Operators of a hand-loaded grinder start it with two push buttons on the front door, and they need the operating steps in view between them. Design the plate that carries the text.

- Text: six lines of up to 45 characters, 5 mm high, read from a standing position.
- It goes on the flat, painted steel face of the door, midway between the buttons and 8 mm above their line. Their round guards are 38 mm across and 510 mm apart, centre to centre.
- The flat face ends 58 mm above the plate's centre; below there is plenty of room.
- No holes in the door: a seal and cables lie behind it.
- Sleeves brush past it, and it is wiped with water.
- 25 plates a year.

Six lines at a 10 mm pitch take 55 mm, and 45 characters at about 3.6 mm take 162 mm. A plate of 181 × 79 mm leaves margins of roughly 10 mm round that block. It stays well inside the 472 mm between the button guards, and its top edge is 39.5 mm above centre, where 58 is free.

With no holes allowed in the door, the plate is bonded on. It is therefore a plain rectangle without screw holes, and its whole back is there for the adhesive.

I use black acrylic, 1.5 mm thick. It lies flat, takes wiping with water, and stands so little off the door that a sleeve doesn't catch. The corners have a 1 mm radius, to take off the sharp points. Laser cutting from sheet gives the outline directly, and 25 a year would not pay for a die.

The model, in FreeCAD:

```python
"""Instruction plate."""

import FreeCAD as App
import Part
from FreeCAD import Vector

plate = Part.makeBox(181, 79, 1.5, Vector(-181 / 2, -79 / 2, 0))
corners = [e for e in plate.Edges if e.BoundBox.ZLength > 1]
result = plate.makeFillet(1, corners)

Part.show(result)
```
